- Takes 250 A from a cable lug to the sliding contacts of one pole; 9 kA for 1 s in a fault.
- Datum: pole centre line (x) and middle of the switch (y), mm.
- Lug or bar on an M10 bolt at (0, 70), tightened to 25 N m. Neighbouring poles are 50 away.
- Moving contacts: two copper blades side by side on each face, each 6 wide, reaching out to y 26. Closed, they cover x -11.6 to 0.6. They leave toward +x and return at speed.
- Each blade presses with about 46 N. Open, facing blades stand 2.9 apart and can spread.
- The plastic base holds the part from below at (-4, 46.25), where an M4 screw comes up.
- Works cost matters: 180,000 a year.

One blank of 3.5 mm ETP copper serves as both palm and fixed contact, which saves a joint, its heat and its cost. It is pierced, tapped and blanked in the die, then silvered.

The palm is 25 mm wide with an 11 mm hole. The tongue is 21 mm wide and set to one side, where the blades are. Its leading edge at x 0.5 lets the blades clear it after about 12 mm of travel.

Blades 2.9 mm apart must climb onto 3.5 mm of copper. Both faces therefore get a lead-in 3 mm wide at 18°, ground after blanking, which thins the edge to 1.55 mm.

The tongue less its bevels has 70.6 mm², or 3.5 A/mm². At 9 kA it warms by about 100 K in one second. The smallest section carrying the full current slants past the tapped hole: about 58 mm², or 4.3 A/mm².

The M4 thread is cut in the copper itself. With 3.5 mm it has five turns, so no nut is needed.

CAD program (CadQuery, mm):

```python
"""Terminal. Palm and fixed contact in one; y counts from the middle of the switch. The lead-in is ground, not coined"""

from math import radians, tan
import cadquery as cq

SIDES = (-1, 1)
CONTACT_X = -5.5  # the contacts lie beside their poles, which leaves room for a buffer at the end of the stroke
CHAMBER_Y = 37
HOLLOW_Y = 46.25
TAPPED_X = -4  # a screw holds each terminal from below, sunk in its hollow
BAR_W, BAR_T, BAR_END, BOLT_Y, BOLT_HOLE = 25, 3.5, 85, 70, 11  # one-hole palm with an M10 stud, for a cable lug or bar up to 6 thick
TONGUE_W, TONGUE_Y, SHOULDER_Y = 21, 16.5, 43  # the fixed contact
BEVEL_W, BEVEL_ANGLE, BEVEL_L = 3, 18, 13  # lead-in for the blades
BLADE_W = 6
BLADE_L = 52

TONGUE_X = CONTACT_X + BLADE_W  # its leading edge
# a corner's third number is its radius
BAR_OUTLINE = [(TONGUE_X, TONGUE_Y, 1.5), (TONGUE_X, CHAMBER_Y, 6), (BAR_W / 2, SHOULDER_Y + 2, 4), (BAR_W / 2, BAR_END, 2), (-BAR_W / 2, BAR_END, 2),
               (-BAR_W / 2, SHOULDER_Y + 9, 2), (TONGUE_X - TONGUE_W, SHOULDER_Y, 2), (TONGUE_X - TONGUE_W, BLADE_L / 2, 2), (TONGUE_X - 13.5, TONGUE_Y, 1.5)]

edge, rise = TONGUE_X, BEVEL_W * tan(radians(BEVEL_ANGLE))
terminal = (
    cq.Workplane("XY")
    .polyline([c[:2] for c in BAR_OUTLINE]).close()
    .moveTo(0, BOLT_Y).circle(BOLT_HOLE / 2)
    .moveTo(TAPPED_X, HOLLOW_Y).circle(2)  # M4
    .extrude(BAR_T / 2, both=True)
)
for x, y, r in BAR_OUTLINE:
    terminal = terminal.edges(cq.selectors.NearestToPointSelector((x, y, 0))).fillet(r)

for i in SIDES:
    bevel = (
        cq.Workplane("XZ", origin=(0, TONGUE_Y, 0))
        .polyline([(edge, i * BAR_T / 2), (edge - BEVEL_W, i * BAR_T / 2), (edge, i * (BAR_T / 2 - rise))]).close()
        .extrude(-BEVEL_L)
    )
    terminal = terminal.cut(bevel)

result = terminal
```
